This is the upper half of a split, screening plug shell; from the shell's rear face (x), centre line (y) and seam (z), it closes over three 9 mm cables at y = 0 and ±11.6, whose hexagonal ferrules (9.5 across flats, x = 1.8 to 8.8) pull rearward with 90 N each, and over three 1 mm cards on edge at y = 0 and ±10, with tabs at x = 49 (3.8 long) and 58.5 (2.8 long) reaching z = 7.15. The port takes noses 7 wide and 7.5 high above the seam up to x = 69, is notched for two barbs that stand 0.5 mm above the middle one, is blocked outside y = -10.55 from x = 62.25, and its panel stops the plug at x = 45.25 with a 1 mm gasket squeezed to 0.75. A 2.35 mm screw at y = -16.4, z = 6.3, with a 4.8 mm knob, chamfered to 4.4 mm where it bears, and a 4.5 mm clip, slides 6 mm and pulls up to 1,000 N; 200,000 are needed a year, within 21 mm total plug thickness. Four M1.6 cap screws join it to the lower half: two are sunk in it at x = 6.3, y = 18.2 and x = 36.2, y = 17.1, and two come up into its threads at x = 8.5, y = -18.2 and x = 36.2, y = -17.1. A conductive foam pad, 4.2 by 27.6 and 3 mm thick, is squeezed between the ferrules and its ceiling at z = 7.2.

Thin walls, conduction and this much detail at 200,000 a year call for die-cast zinc, nickel plated over copper. The inner rooms open toward the seam, and draft is mostly 1° outside and 2° inside.

Hexagonal seats 9.65 mm across flats hold the ferrules against pull and twist. The noses have 1.1 mm walls, pierced by windows 0.2 mm longer and wider than the card tabs. Ribs at x = 52.5 funnel each card into a 1.2 mm slot. The side walls run on as guard blades, except in the blocked corner, where one is left out.

The screw runs in a 2.7 mm bore, opened by a window so that neither part of it is long. Its knob bears through a washer on the floor of a round recess, which stands square to the screw, since the rear face has draft. The knob alone would bear on 9.5 mm², so 1,000 N would give 105 MPa and the zinc would creep; only below some 475 N would it stay under 50 MPa, where that starts. So the washer is of hardened steel, 5.8 mm across and 0.5 mm thick, with a 2.6 mm hole, chamfered by 0.2 mm on the knob's side to clear the round where the shank meets the knob. That bears on 20.7 mm², and 1,000 N then gives 48 MPa. The recess is 6.5 mm across, since screw and washer can hang 0.3 mm off centre, and in a 6 mm one the washer would catch on the rim. It runs into a cable's flare, which leaves no thin rim between them, but if it went 0.5 mm deeper, a rim only 0.1 mm thick would stand between it and the jacket's seat. Instead the screw's designer is asked for a shank 0.5 mm longer between knob and clip, or the washer would take that from its 6 mm slide and from its thread in the nut. The lower half holds the same screw, so its designer is asked for the same recess and washer. A 7.2 mm pocket gives the clip its travel. A land 0.75 mm high stops on the panel and spares the gasket.

CAD program (CadQuery, mm):

```python
"""Cover."""

from math import radians, tan
import cadquery as cq

BODY_W, FRONT_W, NECK_W = 40, 38, 30
BODY_H, FRONT_H, NOSE_H = 9.5, 8.6, 7.5  # from the seam to the outer face
RAMP_X, RAMP_L, FRONT_X, SHOULDER_X = 27.5, 4, 38.5, 44.5
EDGE_R, DRAFT, CORE_DRAFT = 0.3, 1, 2
LAP, LAP_X = 1.5, 3  # the seam steps, so that each half laps the other on one side
LAP_Y, NOSE_LAP_Y, LAP_PLAY, TONGUE_T = 15.3, 12, 0.1, 1.1
PEG_D, PEG_H, PEG_DRAFT, PEG_PLAY = 1.6, 1.4, 5, 0.05  # pegs on each half stand in sockets of the other
PEGS = [(12.5, 17.9, LAP), (43.3, 5, 0)]
FLOOR, ROOT_R, RIB = 1.4, 0.4, 2.4
BAY_W, BAY_Z, CHAMBER_W, CHAMBER_END = 28.8, 7.2, 26.2, 41.5
HOLLOW_X, HOLLOW_Y, HOLLOW_L, HOLLOW_W = 16.5, 17.1, 10, 3.2  # cores out the side that has no thumbscrew
COVER_KEYS = [(18, 26.8, 4.5, BODY_H, 0.5), (18, 22.5, 5.5, BODY_H, 1.2), (11.5, 28, -LAP, 0.7, -0.3), (11, 26.5, 1.7, 3.2, -1.6)]
NOSE_PITCH, NOSE_W, NOSE_WALL, MOUTH_X, TIP_X = 10, 7, 1.1, 61.5, 69
LEAD_L, LEAD_W, TIP_CHAMFER = 2.5, 0.45, 2
TABS, TAB_PLAY = [(49, 3.8), (58.5, 2.8)], 0.1
GUIDE_X, GUIDE_L, GUIDE_SLOT, GUIDE_FUNNEL = 52.5, 3, 1.2, 1.8
GASKET_T = 1
STOP_T, STOP_W = 0.75, 28.2  # a land between and beside the noses meets the panel when the gasket is squeezed by a quarter
BARB_L, BARB_W, BARB_H, BARB_Y = 2.5, 1, 0.5, 2.4  # two barbs on the middle nose keep the gasket on; the port is notched for them
THUMB_Y = 16.4
THUMB_Z = 6.3
BORE_D = 2.7
SPOT_D, HOME_X = 6.5, 0.25  # a square seat for the knob's 5.8 mm washer in the drafted rear face; it runs into a cable's flare
PILOT_D, PILOT_L = 2.4, 7  # cored, to lead the drill
WINDOW_X, WINDOW_L, WINDOW_W, WINDOW_Z = 15, 16.5, 3.3, 4.6
POCKET_X, POCKET_L, POCKET_W, POCKET_Z = 19.5, 7.2, 5.2, 8.4  # the clip's room
FRONT_SCREW, REAR_SCREW = (36.2, 17.1, FRONT_H, 8), (18.2, BODY_H, 10)
COVER_SCREWS = [(6.3, *REAR_SCREW), FRONT_SCREW]
BASE_SCREWS = [(8.5, *REAR_SCREW), FRONT_SCREW]
SCREW_D = 1.6
COUNTERBORE_D = 3.4
COUNTERBORE_H = 1.9
BREAKOUT_W = 2.4
CLEAR_D, TAP_D, TAP_PAST, DRILL_PAST = 1.8, 1.25, 0.6, 1.5  # the tap goes past the screw's tip, and the drill past the tap
CARD_T = 1
CABLE_D = 9
CABLE_PITCH = 11.6
FLARE = 0.4  # no sharp edge meets a jacket
FERRULE_AF = 9.5
FERRULE_X = 1.8
FERRULE_L = 7
SEAT_L, SEAT_PLAY = 1.2, 0.15
NOSE_YS = (-NOSE_PITCH, 0, NOSE_PITCH)
CABLE_YS = (-CABLE_PITCH, 0, CABLE_PITCH)
RIB_X = FERRULE_X + FERRULE_L - SEAT_L
JACKET_X = RIB_X + RIB
BARB_X = SHOULDER_X + GASKET_T
UNDER = cq.Plane.XY(origin=(0, 0, -LAP))


def both_sides(points):
    """An outline from its half at +y."""
    return [(x, -y) for x, y in points] + points[::-1]


def seam():
    """All that lies below a half's stepped seam."""
    far = 2 * TIP_X
    step = [(LAP_X, far), (LAP_X, LAP_Y), (FRONT_X - 1, LAP_Y), (FRONT_X - 1, NOSE_LAP_Y), (far, NOSE_LAP_Y), (far, far)]
    below = (
        cq.Workplane("XY")
        .box(2 * far, 2 * far, far)
        .translate((0, 0, -far / 2))
        .cut(cq.Workplane(UNDER).polyline([(x, -y) for x, y in step]).close().extrude(LAP))
        .union(cq.Workplane("XY").polyline([(x - LAP_PLAY, y - LAP_PLAY) for x, y in step]).close().extrude(LAP))
    )

    # Pegs at +y and their sockets at -y
    slope = tan(radians(PEG_DRAFT))
    peg_r, socket_r, socket_h = PEG_D / 2, PEG_D / 2 + PEG_PLAY, PEG_H + 0.3
    for x, y, z in PEGS:
        peg = cq.Solid.makeCone(peg_r, peg_r - PEG_H * slope, PEG_H, cq.Vector(x, y, z), cq.Vector(0, 0, -1))
        socket = cq.Solid.makeCone(socket_r, socket_r - socket_h * slope, socket_h, cq.Vector(x, -y, -z), cq.Vector(0, 0, 1))
        below = below.cut(peg).union(socket)

    # A tongue laps the wall that screens the other half's clip pocket
    tongue = (
        cq.Workplane("XY")
        .moveTo(POCKET_X + POCKET_L / 2, THUMB_Y - POCKET_W / 2 + LAP_PLAY + TONGUE_T / 2)
        .rect(POCKET_L - 2 * ROOT_R, TONGUE_T)
        .extrude(-PEG_H, taper=CORE_DRAFT)
    )
    return below.cut(tongue)


def core_pins():
    """For a thumbscrew: the knob's seat with a pilot for the rear bore, and the front bore, which no drill reaches beside the noses."""
    along = cq.Vector(1, 0, 0)
    home = cq.Vector(HOME_X, -THUMB_Y, THUMB_Z)
    seat = cq.Solid.makeCylinder(SPOT_D / 2, 2 * HOME_X, cq.Vector(-HOME_X, -THUMB_Y, THUMB_Z), along)
    pilot = cq.Solid.makeCone(PILOT_D / 2, PILOT_D / 2 - PILOT_L * tan(radians(CORE_DRAFT)), PILOT_L, home, along)
    start = WINDOW_X + WINDOW_L - 0.3
    length = FRONT_X - start
    front = cq.Solid.makeCone(
        BORE_D / 2, BORE_D / 2 + length * tan(radians(DRAFT)), length, cq.Vector(start, -THUMB_Y, THUMB_Z), along
    )
    return [seat, pilot, front]


def outside():
    """The cover before it is hollowed. Its thumbscrew and its keyed side both lie at -y."""
    # Front and neck, then the wider rear with its ramp. The shoulder is the gasket's seat, and stands square
    run = SHOULDER_X - FRONT_X
    neck = (
        cq.Workplane(UNDER)
        .polyline(both_sides([(FRONT_X - run, NECK_W / 2 + 0.1), (SHOULDER_X + run, NECK_W / 2 - 0.2)]))
        .close()
        .extrude(LAP + BODY_H, taper=DRAFT)
        .cut(cq.Workplane("YZ", origin=(SHOULDER_X, 0, 0)).rect(2 * BODY_W, 4 * BODY_H).extrude(BODY_W))
    )
    ramp = (
        cq.Workplane("XZ")
        .polyline([(RAMP_X, BODY_H), (RAMP_X + RAMP_L, FRONT_H), (TIP_X, FRONT_H), (TIP_X, BODY_H)])
        .close()
        .extrude(BODY_W, both=True)
    )
    form = (
        cq.Workplane(UNDER)
        .polyline(both_sides([(WINDOW_X, FRONT_W / 2), (FRONT_X, FRONT_W / 2)]))
        .close()
        .extrude(LAP + BODY_H, taper=DRAFT)
        .union(neck)
        .cut(ramp)
        .edges()
        .filter(lambda e: e.Center().z > FRONT_H - 0.1 and abs(e.Center().y) > 1)
        .fillet(EDGE_R)
    )
    rear = (
        cq.Workplane("XY", origin=(RAMP_X / 2, 0, -LAP))
        .placeSketch(cq.Sketch().rect(RAMP_X, BODY_W).vertices().fillet(2 * EDGE_R))
        .extrude(LAP + BODY_H, taper=DRAFT)
        .faces(">Z")
        .edges()
        .fillet(EDGE_R)
    )
    form = form.union(rear)

    # The land that stops on the panel, square too, and as wide as the gasket allows
    land = (
        cq.Workplane("YZ", origin=(SHOULDER_X, 0, (NOSE_H - LAP) / 2))
        .placeSketch(cq.Sketch().trapezoid(STOP_W, LAP + NOSE_H, 90 - DRAFT))
        .extrude(STOP_T)
    )
    form = form.union(land)

    # Noses, whose side walls run on as pointed guard blades
    nose = (
        cq.Workplane(UNDER)
        .polyline(both_sides([(FRONT_X, NOSE_W / 2), (TIP_X - LEAD_L, NOSE_W / 2), (TIP_X, NOSE_W / 2 - LEAD_W)]))
        .close()
        .extrude(LAP + NOSE_H, taper=DRAFT)
    )
    for y in NOSE_YS:
        form = form.union(nose.translate((0, y, 0)))
    form = form.cut(
        cq.Workplane("XZ", origin=(TIP_X, 0, NOSE_H)).polygon(4, 2 * TIP_CHAMFER).extrude(BODY_W, both=True)
    )
    for y in (-BARB_Y, BARB_Y):
        barb = (
            cq.Workplane("XZ", origin=(BARB_X, y, NOSE_H))
            .polyline([(0, 0), (BARB_L, 0), (0, BARB_H)])
            .close()
            .extrude(BARB_W / 2, both=True)
        )
        form = form.union(barb)

    # one blade is left out as a key
    form = form.cut(
        cq.Workplane("XY", origin=(MOUTH_X - 0.2 + TIP_X / 2, -NOSE_PITCH - NOSE_W, NOSE_H))
        .rect(TIP_X, 2 * NOSE_W - NOSE_WALL)
        .extrude(-LAP - NOSE_H, taper=DRAFT)
    )
    play = 2 * (TAB_PLAY + NOSE_WALL * tan(radians(CORE_DRAFT)))
    for x, length in TABS:
        form = form.cut(
            cq.Workplane("XY", origin=(0, 0, NOSE_H))
            .pushPoints([(x, y) for y in NOSE_YS])
            .rect(length + play, CARD_T + play)
            .extrude(-NOSE_WALL, taper=CORE_DRAFT)
        )

    form = form.cut(
        cq.Workplane("XY", origin=(WINDOW_X + WINDOW_L / 2, -THUMB_Y, BODY_H))
        .placeSketch(cq.Sketch().rect(WINDOW_L, WINDOW_W).vertices().fillet(ROOT_R))
        .extrude(WINDOW_Z - BODY_H, taper=CORE_DRAFT)
    )
    for pin in core_pins():
        form = form.cut(pin)
    for x, y, face, _ in COVER_SCREWS:  # counterbores, which break out at the side
        bore = cq.Workplane("XY", origin=(x, y, face)).circle(COUNTERBORE_D / 2).extrude(-COUNTERBORE_H, taper=CORE_DRAFT)
        breakout = (
            cq.Workplane("XY", origin=(x, y + COUNTERBORE_D / 2, face))
            .rect(BREAKOUT_W, COUNTERBORE_D)
            .extrude(-COUNTERBORE_H, taper=CORE_DRAFT)
        )
        form = form.cut(bore).cut(breakout)

    for x0, x1, z0, z1, height in COVER_KEYS:
        key = cq.Workplane("XZ", origin=(x0, -BODY_W / 2 - height, z0)).rect(x1 - x0, z1 - z0, centered=False)
        if height > 0:
            form = form.union(key.extrude(-height - 0.5))
        else:
            form = form.cut(key.extrude(0.5 - height))
    return form


def hollows():
    # The rooms inside a half
    lean = tan(radians(CORE_DRAFT))

    # Ferrule bay, wiring chamber and side hollow, then the clip's pocket, which a wall screens from the chamber
    bay_l = FERRULE_L - 2 * SEAT_L
    bay = (
        cq.Workplane(UNDER)
        .moveTo(FERRULE_X + SEAT_L + bay_l / 2, 0)
        .rect(bay_l, BAY_W)
        .extrude(LAP + BAY_Z, taper=CORE_DRAFT)
    )
    chamber = (
        cq.Workplane(UNDER)
        .polyline(both_sides([(JACKET_X, BAY_W / 2), (POCKET_X - 2, BAY_W / 2), (POCKET_X - 0.3, CHAMBER_W / 2), (CHAMBER_END, CHAMBER_W / 2)]))
        .close()
        .extrude(LAP + BODY_H - FLOOR, taper=CORE_DRAFT)
    )
    hollow = (
        cq.Workplane(UNDER)
        .moveTo(HOLLOW_X + HOLLOW_L / 2, HOLLOW_Y)
        .rect(HOLLOW_L, HOLLOW_W)
        .extrude(LAP + BODY_H - FLOOR, taper=CORE_DRAFT)
    )
    ramp = (
        cq.Workplane("XZ")
        .polyline([(RAMP_X, BODY_H - FLOOR), (RAMP_X + RAMP_L, FRONT_H - FLOOR), (TIP_X, FRONT_H - FLOOR), (TIP_X, BODY_H - FLOOR)])
        .close()
        .extrude(BODY_W, both=True)
    )
    pocket = (
        cq.Workplane(UNDER)
        .moveTo(POCKET_X + POCKET_L / 2, -THUMB_Y)
        .rect(POCKET_L, POCKET_W)
        .extrude(LAP + POCKET_Z, taper=DRAFT)
        .edges("not <Z")
        .fillet(ROOT_R / 2)
    )
    room = bay.union(chamber).union(hollow).cut(ramp).edges("not <Z").fillet(ROOT_R).union(pocket)

    # A channel for each card, open on top between the blades
    half, roof = NOSE_W / 2 - NOSE_WALL, NOSE_H - NOSE_WALL
    for start, top in ((FRONT_X, roof), (MOUTH_X, NOSE_H + 1)):
        section = (
            cq.Sketch()
            .push([(y, (top - LAP) / 2) for y in NOSE_YS])
            .trapezoid(2 * half, LAP + top, 90 - CORE_DRAFT)
            .reset()
            .vertices(">Y")
            .fillet(ROOT_R)
        )
        room = room.union(cq.Workplane("YZ", origin=(start, 0, 0)).placeSketch(section).extrude(TIP_X - start))

    # In each channel two ribs funnel the card's edge into a slot, before its tabs reach their windows
    slot = CARD_T / 2 + TAB_PLAY
    rib = [(slot, 0), (slot + GUIDE_SLOT * lean, -GUIDE_SLOT), (half, -GUIDE_SLOT - GUIDE_FUNNEL), (half, 0)]
    for y in NOSE_YS:
        for side in (1, -1):
            room = room.cut(
                cq.Workplane("YZ", origin=(GUIDE_X, y, roof))
                .polyline([(side * u, v) for u, v in rib])
                .close()
                .extrude(GUIDE_L)
            )

    # Round seats for the jackets, flared where they leave and running on beside the pairs
    jacket_d, skirt_h = CABLE_D + SEAT_PLAY, LAP + 0.2
    skirt = (
        cq.Workplane("YZ", origin=(0, 0, -skirt_h / 2))
        .placeSketch(cq.Sketch().trapezoid(jacket_d + 2 * skirt_h * lean, skirt_h, 90 - CORE_DRAFT))
        .extrude(WINDOW_X)
    )
    flare = cq.Solid.makeCone(CABLE_D / 2 + FLARE, CABLE_D / 2, 2 * FLARE, cq.Vector(0, 0, 0), cq.Vector(1, 0, 0))
    jacket = cq.Workplane("YZ").circle(jacket_d / 2).extrude(WINDOW_X).union(skirt).union(flare)

    # Hexagonal seats for the ferrules, which take the pull and the twist of the cables
    across = FERRULE_AF + SEAT_PLAY
    corner = across / 2 * tan(radians(30))
    foot = across / 2 + 2 * corner * lean
    ferrule = (
        cq.Workplane("YZ", origin=(FERRULE_X, 0, 0))
        .polyline([(-foot, -corner), (foot, -corner), (across / 2, corner), (0, 2 * corner), (-across / 2, corner)])
        .close()
        .extrude(FERRULE_L + SEAT_PLAY)
    )
    for y in CABLE_YS:
        room = room.union(jacket.translate((0, y, 0))).union(ferrule.translate((0, y, 0)))
    return room


def tap_depth(face, length):
    return length - (face - COUNTERBORE_H - LAP) + TAP_PAST


half = outside().cut(hollows()).cut(seam())
half = half.cut(cq.Workplane("YZ", origin=(0, -THUMB_Y, THUMB_Z)).circle(BORE_D / 2).extrude(POCKET_X))
for x, y, *_ in COVER_SCREWS:
    half = half.cut(cq.Workplane("XY", origin=(x, y, 0)).circle(CLEAR_D / 2).extrude(BODY_H))
for x, y, face, length in BASE_SCREWS:
    depth = tap_depth(face, length)
    half = half.cut(cq.Workplane("XY", origin=(x, -y, -LAP)).circle(SCREW_D / 2).extrude(depth))
    half = half.cut(cq.Workplane("XY", origin=(x, -y, -LAP)).circle(TAP_D / 2).extrude(depth + DRILL_PAST))

result = half
```
